A camera pod is carried by a 20 mm shaft that tilts it. Inside the pod the shaft ends in a hub, and this part must lock the two together without play, yet let the pod come off for service.

Datum: shaft axis; x square to the shaft's flat, z along the shaft.

- The shaft has a flat at x = 8, which is 12 mm wide and 8 mm long.
- The hub has a step beside it at x = 7.7, with M4 threads along x at y = 14.5 and -14.5, in the middle of those 8 mm.
- A camera stands 4 mm beyond the shaft's end; do not reach past the end by more than 1 mm.
- Torque between shaft and pod: up to 12 N m, both ways.
- Dry, sealed space; vibration from driving.
- 200 a year.

I bridge the flat with a plain bar and draw it down with two M4 screws. The hub's step lies 0.3 mm lower than the flat, so the bar always lands on the shaft first and takes out the play.

At about 2.5 kN a screw, the flat is pressed with 5 kN. Torque can tip the shaft over one edge of it only beyond 5,000 x 0.006 = 30 N m, well over the 12 asked for. Under even pressure the other edge begins to lift at a third of that, 10 N m. At 12 N m the force sits 2.4 mm off the middle, and the flat still bears on 3 x (6 - 2.4) = 10.8 of its 12 mm, so the joint stays tight. The same force bends the bar between its screws: 2,500 x 11.5 = 29 N m. At 8 mm wide and 10 mm thick that is 216 MPa in the middle. That is too near the limit of 6061, so I use 7075.

The bar is 38 mm long, with two 4.5 mm holes 29 mm apart, and as wide as the flat is long, so it ends level with the shaft. It is milled from flat bar and anodised.

The model, in build123d:

```python
"""Pod clamp."""

from functools import cache
from build123d import *

SHAFT_D = 20
SHAFT_FLAT = (8, 2)
POD_HUB = (48, 15)
POD_CLAMP = (10, 38)
CLAMP_SCREW = 14.5
CLEAR = {2: 2.4, 2.5: 2.9, 3: 3.4, 4: 4.5, 5: 5.5, 6: 6.6, 8: 9}
RIGHT = (1, 0, 0)
SIDES = (1, -1)
BELOW = (Align.CENTER, Align.CENTER, Align.MAX)


def facing(point, way, across=None):
    return Plane(origin=point, x_dir=across, z_dir=way).location


def deeper(places, depth):
    return [place * Pos(0, 0, -depth) for place in places]


CLAMP_X, CLAMP_Z = SHAFT_D / 2 - SHAFT_FLAT[1], POD_HUB[1] - SHAFT_FLAT[0]
CLAMP_SEATS = [facing((CLAMP_X + POD_CLAMP[0], s * CLAMP_SCREW, (CLAMP_Z + POD_HUB[1]) / 2), RIGHT) for s in SIDES]


def drilled(places, d, depth):
    with Locations(*places):
        Cylinder(d / 2, depth, align=BELOW, mode=Mode.SUBTRACT)


def cleared(places, thread, depth):
    drilled(deeper(places, -0.5), CLEAR[thread], depth + 1)


def slab(wide, long, z0, z1, corner=0, at=(0, 0), mode=Mode.ADD):
    with BuildSketch(Plane.XY.offset(z0)) as plan:
        with Locations(at):
            RectangleRounded(wide, long, corner) if corner else Rectangle(wide, long)
    extrude(plan.sketch, z1 - z0, mode=mode)


@cache
def make_pod_clamp():
    thick, long = POD_CLAMP
    with BuildPart() as bar:
        slab(thick, long, CLAMP_Z, POD_HUB[1], at=(CLAMP_X + thick / 2, 0))
        cleared(CLAMP_SEATS, 4, thick)
    return bar.part


result = make_pod_clamp()
```
